A rubber air-cylinder piston needs a stiff insert, to be moulded inside it.

- It slides onto a rod pilot of 8.98 mm and centres the piston there.
- Two washers clamp it with about 9 kN. Each bears on a flat ring from 13 to 20 mm in diameter, which must stay bare of rubber.
- Axial room between the washers: 4.5 mm at most.
- The rubber's guide band is 39.9 mm in diameter and needs at least 1.2 mm of thickness over the insert.
- Rubber on the two faces must be tied together through the insert. The same shot must also reach a sealing bead round the pilot on each face, inside the clamped ring.
- Air pushes on either face with up to 1,257 N, and with about 3 kN at a braking peak.
- Quantity: 20,000 a year.

A flat disc does this job, so it is stamped from 4 mm S235, reamed in the bore and phosphated so that the rubber bonds.

The diameter is 37 mm, which leaves 1.45 mm of rubber under the guide band. The bore is reamed to 9 H8 for a close fit on the 8.98 mm pilot.

Three 4 mm holes on a 12.5 mm radius let the rubber join from face to face. Their inner edges are 10.5 mm from the axis, just outside the washers' 10 mm radius, so they take nothing from the clamped ring.

The beads lie inside that ring, where the rubber could not reach them across the bare faces. A 4 mm slot from the bore to one of the holes feeds them through the disc's thickness. It takes about 14 mm² from a ring of 181 mm², so the clamp bears at 9,000 / 167 = 54 MPa, well under the steel's yield of 235 MPa.

CAD program (CadQuery, mm):

```python
"""Piston core. Its bore fits the rod's pilot; three holes key the rubber, and a slot from one feeds the beads that seal on the pilot."""

import cadquery as cq

PILOT = 9
CORE_D, CORE_T, KEY_HOLE_D, KEY_HOLE_R, KEY_HOLES = 37, 4, 4, 12.5, 3

core = (
    cq.Workplane("XY")
    .circle(CORE_D / 2)
    .circle(PILOT / 2)
    .extrude(CORE_T / 2, both=True)
)

# The slot's round end is the first key hole
core = (
    core.copyWorkplane(cq.Workplane("XY"))
    .center(KEY_HOLE_R / 2, 0)
    .slot2D(KEY_HOLE_R + KEY_HOLE_D, KEY_HOLE_D)
    .cutThruAll()
)

# The other key holes
core = (
    core.copyWorkplane(cq.Workplane("XY"))
    .polarArray(KEY_HOLE_R, 360 / KEY_HOLES, 360 / KEY_HOLES, KEY_HOLES - 1, fill=False)
    .circle(KEY_HOLE_D / 2)
    .cutThruAll()
)

result = core
```
